Where a display housing comes up through an instrument's cover, spills run into the joint. Design the seal for it.

Datum: x right, y rearward, z up from the bench, mm. The cover's opening has front corners at (±77.9, 3.5), a front edge bowed forward to y -6.2, and sides running back to (±76.1, 84). Below it the housing carries a flat flange, top at z 25.5, which reaches at least 3.5 outside the opening and ends at y 78.5. The cover has a lip, about 1.8 wide, along the opening's edge; its underside is at z 27.5.

Four small screws in plastic close the joint, so the seal must be soft. Moulded faces may be a few tenths out of flat. The rear edge stays open. The seal must stay in place while the housing is lifted in from below. Water and 70% ethanol reach it. We need 6,000 a year.

The faces stand 2 mm apart and may be uneven by a few tenths, while the screws can pull only lightly. Closed-cell foam suits that: it is soft and does not soak up what runs in. I make it 3 mm thick, so the lip squeezes it by 1 mm, a third of its height. An error of 0.3 mm still leaves 0.7 mm of squeeze.

The band is 3.5 mm wide, twice the lip, so a sideways error in assembly does not carry the lip off the foam. It starts 0.3 mm inside the opening's line and ends at least 0.3 mm short of the flange's outer edge.

It is one U-shaped piece along front and sides, cut square at y 78.5 where the flange ends. There is no joint at the front corners. Adhesive on the underside holds it on the flange during assembly. A steel-rule die cuts it from sheet.

The part in CadQuery (millimetres):

```python
"""Gasket, before it is squeezed. x and y are the brief's; z 0 is the flange's top, 25.5 above the bench."""

from math import cos, radians
import cadquery as cq

REAR_Y = 82
PLAY = 0.3
BAY_HALF_W = 75
POD_TILT = 14
POD = (0, 4, 37.5)  # the pod's face, from between its front corners
POD_FRONT_X = 77
POD_BOW = 10
GASKET_W = 3.5
GASKET_T = 3
FLANGE_Y = 78.5


def left(point):
    return (-point[0], point[1])


def opening_plan(grow):
    y = POD[1] - 0.5
    front, rear = (POD_FRONT_X + 0.9, y), (BAY_HALF_W + 1.1, REAR_Y + 2)
    return (
        cq.Workplane("XY")
        .moveTo(*left(front))
        .threePointArc((0, y - POD_BOW * cos(radians(POD_TILT))), front)
        .lineTo(*rear)
        .lineTo(*left(rear))
        .close()
        .offset2D(grow)
    )


behind_flange = (
    cq.Workplane("XY", origin=(0, FLANGE_Y, 0))
    .box(200, 20, GASKET_T, centered=(True, False, False))
)

result = (
    opening_plan(GASKET_W - PLAY)
    .extrude(GASKET_T)
    .cut(opening_plan(-PLAY).extrude(GASKET_T))
    .cut(behind_flange)
)
```
